Eight lines run through a conduit between a robot's base and its arm. At each end, this part holds them in the fixed body of the conduit's fitting, so that movement doesn't reach the plugs.

- Its seat in the fitting is a bore of 41 mm, 6 mm deep. The ledge below has an opening of 32 mm. The conduit's swivel turns just above the seat and must not be touched.
- Lines: one of 8 mm, four of 5 mm, two air tubes of 6 mm, one of 3 mm.
- The harness arrives with its plugs already on, and they are larger than the lines.
- No screws or glue: fitters must be able to take it out again.
- Oil mist and indoor air. 800 a year.

Since the plugs are already on, every hole must open to the side. Each of the eight holes has a 0.5 mm slit to the rim, at an angle of its own, so the lines are pressed in one by one.

The disc is 42 mm across, 1 mm more than its seat. Pushing it in shortens its rim by 3.1 mm, which takes up most of the slits' 4 mm and grips the lines. At 5 mm thick it stays 1 mm below the seat's top, clear of the swivel.

The 8 mm line sits in the middle and the others round it, all within the 32 mm opening, with at least 2.5 mm of rubber between holes. NBR stands oil. The flat shape is laser cut from sheet and needs no mould.

The model, in FreeCAD:

```python
"""Grommet. Lies under each end of the conduit. It is larger than its seat, and so shuts its slits and grips the cables."""

import FreeCAD as App
import Part
from FreeCAD import Vector

GROMMET_D = 42
GROMMET_T = 5
GROMMET_SLIT = 0.5
BUNDLE = {"trunk": (8, 0, 30), "elbow motor": (5, 9, 0), "lift motor": (5, 9, 120), "roll motor": (5, 9, 240), "tool": (5, 9, 180), "air 0": (6, 9.5, 60), "air 1": (6, 9.5, 300), "earth": (3, 13.5, 150)}


def grommet():
    """Each hole is slit to the rim, so that it goes over a finished harness."""
    piece = Part.makeCylinder(GROMMET_D / 2, GROMMET_T)
    for d, r, angle in BUNDLE.values():
        hole = Part.makeCylinder(d / 2, GROMMET_T, Vector(r, 0, 0))
        slit = Part.makeBox(GROMMET_D, GROMMET_SLIT, GROMMET_T, Vector(r, -GROMMET_SLIT / 2, 0))
        for tool in (hole, slit):
            piece = piece.cut(tool.rotated(Vector(0, 0, 0), Vector(0, 0, 1), angle))
    return piece


result = grommet()
Part.show(result)
```
